A 125 A, 240 V breaker is screwed onto an earthed steel pedestal, and screw heads lie open in its moulded back. Something has to insulate them from the steel.

- Datum: the middle of the breaker's back, which is 165 mm high and 105 mm wide.
- Two heads on the upright middle line, 38 mm below and 14 mm above the datum, end only 0.1 mm inside the back.
- Two live heads, 5.6 mm across, lie 3.6 mm deep, 40 mm above the datum and 35 mm to each side.
- The pedestal's top is 150 mm high and reaches 49.6 mm to the left and 31.6 mm to the right.
- Two M4 screws, 67 mm above and below the datum, draw the breaker onto the pedestal.
- Impulse withstand: 4 kV. Creepage from live metal to earth: at least 6.3 mm.
- The stack has room for at most 1.2 mm.
- Dry, indoors, up to 40 °C; 5,000 a year.

A flat sheet between breaker and pedestal covers all four heads at once. The two live heads need it most, as without it only 3.6 mm of air would part them from the steel. The two middle heads hold the mechanism's frame, which is not live, but 0.1 mm of air would not keep it insulated from earth.

I make it as large as the breaker's back, 105 x 165 mm. From a live head's edge to the sheet's side edge there are then 52.5 - 35 - 2.8 = 14.7 mm, over twice the creepage asked for. A sheet cut to the pedestal's outline would end on the right at 31.6 mm and leave the live head there uncovered.

Vulcanised fibre 1 mm thick insulates, withstands the clamping and stays within the 1.2 mm. A steel-rule die cuts outline and holes together, a cheap tool for 5,000 a year.

Two 4.5 mm holes let the M4 screws through. These screws also hold the sheet, so it needs no glue. The nearest head is 29 mm from a screw's centre, far enough for the holes to do no harm.

CAD program (build123d, mm):

```python
"""Back sheet. Insulates the screw heads in the breaker's back, two of them live, from the earthed pedestal."""

from build123d import *

CLEARANCE_HOLE = {2.5: 2.9, 3: 3.4, 4: 4.5, 5: 5.5, 6: 6.6, 8: 8.4}
BACK_SHEET_T = 1
MAIN_LONG = 165
MAIN_W = 105
MAIN_FIXING = 67
CUT = Mode.SUBTRACT

with BuildPart() as sheet:
    with BuildSketch():
        RectangleRounded(MAIN_W, MAIN_LONG, 2)
        with GridLocations(0, 2 * MAIN_FIXING, 1, 2):
            Circle(CLEARANCE_HOLE[4] / 2, mode=CUT)
    extrude(amount=BACK_SHEET_T)

result = sheet.part
```
